In front of a press brake, two arms carry the sheet level with the die, and each has a movable stop against which the operator pushes the sheet's edge by hand. The stop stands on the arm's flat top, which is 40 mm wide and has an 11 mm slot along its middle; a star knob's M10 stud comes up through the slot, reaches 15 mm above the top, and clamps the stop anywhere along 410 mm. Sheets are up to 3 mm thick, scale and grinding dust lie about, and 600 stops are made a year.

A stop held by a single stud can turn as it is clamped. A round one shows the sheet the same edge at any angle, so it needs no squaring.

It is turned, tapped and parted from C45 bar in one run, which suits so plain a shape. The steel edge also stands up to sheet being pushed against it.

The 40 mm diameter equals the arm's width: the stop bears on both sides of the 11 mm slot and does not overhang. It is 20 mm high, far above a 3 mm sheet, and the stud's 15 mm fills one and a half diameters of thread while ending 5 mm below the top. The upper rim has a 1.5 mm chamfer, since hands and sheets pass over it.

CAD program (CadQuery, mm):

```python
"""Support stop. Round, so that it needs no squaring."""

import cadquery as cq

# Corners (radius, place along the axis)
profile = [(5, 0), (20, 0), (20, 18.5), (18.5, 20), (5, 20)]

stop = cq.Workplane("XZ").polyline(profile).close().revolve(360, (0, 0, 0), (0, 1, 0))

result = stop
```
